- Needed: 300 a year, one in each tracked robot, to swing both flippers through a slip clutch.
- Datum: the clutch's mounting face. Positive is toward the clutch's flange.
- Clutch: a flange 50 across from 0 to +10; a hub of 29.95 from 0 to -28, with a cross pin from -20 to -26 that is put in after the gear; eight M4 threads on a 41 circle in the face, for stainless M4 x 12 screws.
- Pinion: module 1.25, 17 teeth, 20 degrees, hardened, teeth from -19.5 to +5.5, centre distance 45.625.
- A bearing boss beside the pinion reaches to -20 and overlaps the gear's circle.
- The clutch slips at 100 N m; the gear must never slip on it first. 80 N m is rated, with shocks, both ways, at 60 degrees a second.
- Runs greased in a closed hull.

The centres and the pinion give 56 teeth on a pitch circle of 70. At 100 N m the teeth carry 100 / 35 mm = 2.9 kN, so I want nearly the pinion's full width: 24 mm, from -19 to +5. That clears the boss by 1 mm. The flanks need a hard case, so it's 16MnCr5, turned, hobbed and case-hardened, with the bore ground to 30 afterwards.

A solid disc this wide would leave no room for the clutch. I put a 4 mm web against the clutch's face and let the rim, 60 inside, reach 5 mm over the flange. On the other side the recess is 15 deep and takes the screw heads. Under the teeth 3.4 mm of rim remains. The corners at the web are blunted for the quench.

The stainless M4 screws hold about 3 kN each. Eight grip with 8 x 3 kN x 0.15 x 20.5 mm = 74 N m, 26 N m short of the clutch's 100, so the gear would slip first. Before it's built they must be changed for steel ones of class 12.9, tightened with 5 N m. That leaves at least 4.75 kN each after scatter, and 8 x 4.75 kN x 0.15 x 20.5 mm = 117 N m, so the clutch slips first. The 0.15 is for dry steel: with grease between the faces it's about 0.1, which gives only 78 N m, so both faces are degreased before they're screwed together.

The part in build123d (millimetres):

```python
"""Flipper gear. Its web is screwed to the clutch, and its rim reaches over the clutch's flange. stock: left in the bore for grinding. The clutch's mounting face lies at z = 69, and its flange toward +z."""

import math
from types import SimpleNamespace as Sizes
from build123d import *

CLEAR = {2: 2.4, 2.5: 2.9, 3: 3.4, 4: 4.5, 5: 5.5, 8: 8.4}  # ISO 273
FLIPPER_GEARS = Sizes(module=1.25, wheel=56, pinion=17, width=24, web=4, rim_bore=60)
GEAR_Y = 50
CLUTCH_FACE_Y = 69
CLUTCH_PILOT = 30
CLUTCH_PCD = 41
CLUTCH_SCREWS = 8
Z = Vector(0, 0, 1)
CUT = Mode.SUBTRACT
DOWN = (Align.CENTER, Align.CENTER, Align.MAX)
SIDES = (-1, 1)  # left, right


def polar(r, angle):
    return r * math.cos(math.radians(angle)), r * math.sin(math.radians(angle))


def spots(out, points):
    """Places on a face that looks along out."""
    return [Plane(p, z_dir=out).location for p in points]


def bolt_circle(pcd, count, z, out=Z, start=0, at=(0, 0)):
    return spots(out, [Vector(*at, z) + Vector(polar(pcd / 2, start + k * 360 / count)) for k in range(count)])


def drill(places, d, depth):
    with Locations(*places):
        Cylinder(d / 2, depth, align=DOWN, mode=CUT)


def outline(plane, corners):
    """A closed sketch through corners (u, v); a third number rounds that corner."""
    area = sum(a[0] * b[1] - a[1] * b[0] for a, b in zip(corners, [*corners[1:], corners[0]]))
    with BuildSketch(plane) as sketch:
        Polygon(*[c[:2] for c in corners[::1 if area > 0 else -1]], align=None)
        for u, v, r in (c for c in corners if len(c) > 2):
            fillet(sketch.vertices().sort_by_distance((u, v, 0))[0], r)
    return sketch.sketch


def section(*corners):
    """The half section of a turned piece through corners (diameter, z); a third number chamfers that corner."""
    line, points = [Vector(c[0] / 2, c[1]) for c in corners], []
    for k, (corner, here) in enumerate(zip(corners, line)):
        near = (line[k - 1], line[(k + 1) % len(line)])
        points += [here + (n - here).normalized() * corner[2] for n in near] if len(corner) > 2 else [here]
    return outline(Plane.XZ, [(p.X, p.Y) for p in points])


def plan(z):
    return Plane.XY.offset(z)


def gear_outline(module, teeth, z, turn=0, backlash=0.12):
    """Involute teeth of 20 degrees, one of them at the angle turn."""
    pitch_r = module * teeth / 2
    base, root, tip = pitch_r * math.cos(math.radians(20)), pitch_r - 1.25 * module, pitch_r + module
    involute = lambda r: math.tan(math.acos(min(base / r, 1))) - math.acos(min(base / r, 1))
    half = lambda r: math.degrees((math.pi * module / 2 - backlash) / (2 * pitch_r) + involute(pitch_r) - involute(r))
    low = max(base, root)
    radii = (low, (low + tip) / 2, tip)
    with BuildSketch(plan(z)) as sketch:
        with BuildLine():
            for k in range(teeth):
                a, step = turn + k * 360 / teeth, 360 / teeth
                for s in SIDES:
                    ThreePointArc(*[polar(r, a + s * half(r)) for r in radii])
                    if low > root:
                        Line(polar(root, a + s * half(low)), polar(low, a + s * half(low)))
                Line(polar(tip, a - half(tip)), polar(tip, a + half(tip)))
                Line(polar(root, a + half(low)), polar(root, a + step - half(low)))
        make_face()
    return sketch.sketch


def clutch_screws(z):
    return bolt_circle(CLUTCH_PCD, CLUTCH_SCREWS, z, -Z, 45)


stock = 0

g, end = FLIPPER_GEARS, GEAR_Y + FLIPPER_GEARS.width
with BuildPart() as gear:
    extrude(gear_outline(g.module, g.wheel, GEAR_Y), g.width)
    drill([Pos(0, 0, end)], CLUTCH_PILOT - stock, g.width)
    for face, web in ((GEAR_Y, CLUTCH_FACE_Y - g.web), (end, CLUTCH_FACE_Y)):  # blunt corners, for the quench
        revolve(section((0, face), (g.rim_bore, face), (g.rim_bore, web, 1), (0, web)), Axis.Z, mode=CUT)
    drill(clutch_screws(GEAR_Y), CLEAR[4], g.width)

result = gear.part
```
